Five of these join two parallel circuit boards in a small robot, and each also carries a signal or the supply from one board to the other. That makes 100,000 a year.

Datum is the front face of the rear board. That board is 1.6 mm thick and has a plated 4.4 mm hole for each piece, to be soldered. A battery holder lies flat on its back face, over all five holes, so nothing may stand out there. The front board's back face is 5.5 mm up. An M3 countersunk screw comes through it and reaches to 0.1 mm above the datum. The closest neighbours are 10.16 mm apart.

A plastic plate 2.7 mm thick, with 5.3 mm holes for the three inner pieces and half-round seats, open at its edge, for the outer two, lies between the boards and has to be trapped there with about 0.3 mm of play, against the front board. A thumb pushing the boards back tilts each piece with up to 90 N mm, and a pull on the front board's USB plug puts 5 N sideways on it. Children will tighten the screws.

It has to conduct, take solder and hold a thread, so it is free-cutting brass, turned, drilled and tapped in one chucking and then tinned.

A 4.3 mm pilot, 1.3 mm long, centres it in the board and stays 0.3 mm short of the back face. Above it a 7 mm flange rests on the board, gives the solder a wide seat and leaves 3.2 mm to its nearest neighbour. The flange is 2.5 mm thick, so 3 mm remain below the front board: the plate plus its play.

The 5 mm shank passes through the plate and ends at 5.5 mm. The M3 thread runs right through, so the screw can't bottom, and about 5 mm of it engages. The tilt of 90 N mm on the shank's 10.7 mm³ is about 8 MPa, and the plug's 5 N x 5.5 mm is under 3 MPa. Chamfers of 0.2 mm break the outer edges.

CAD program (FreeCAD, mm):

```python
"""Standoff. Soldered into the rear board; the plastic plate is captive between its flange and the front board."""

import FreeCAD as App
import Part
from FreeCAD import Vector

STACK_GAP = 5.5
SCREW_D = 3
STANDOFF_D, STANDOFF_FLANGE_D, STANDOFF_FLANGE_T = 5, 7, 2.5
STANDOFF_PILOT_D = 4.3
STANDOFF_PILOT_L = 1.3
STANDOFF_CHAMFER = 0.2


def near(a, b):
    return abs(a - b) < 0.01


pilot = Part.makeCylinder(STANDOFF_PILOT_D / 2, STANDOFF_PILOT_L, Vector(0, 0, -STANDOFF_PILOT_L))
flange = Part.makeCylinder(STANDOFF_FLANGE_D / 2, STANDOFF_FLANGE_T)
post = Part.makeCylinder(STANDOFF_D / 2, STACK_GAP)
standoff = pilot.multiFuse([flange, post]).removeSplitter()

rims = [e for e in standoff.Edges if isinstance(e.Curve, Part.Circle)]
standoff = standoff.makeChamfer(STANDOFF_CHAMFER, [
    e for e in rims
    if near(e.CenterOfMass.z, -STANDOFF_PILOT_L)
    or near(e.CenterOfMass.z, STACK_GAP)
    or (near(e.Curve.Radius, STANDOFF_FLANGE_D / 2) and near(e.CenterOfMass.z, STANDOFF_FLANGE_T))
])

hole = Part.makeCylinder(SCREW_D / 2, STANDOFF_PILOT_L + STACK_GAP + 2, Vector(0, 0, -STANDOFF_PILOT_L - 1))
standoff = standoff.cut(hole)

result = standoff
Part.show(result)
```
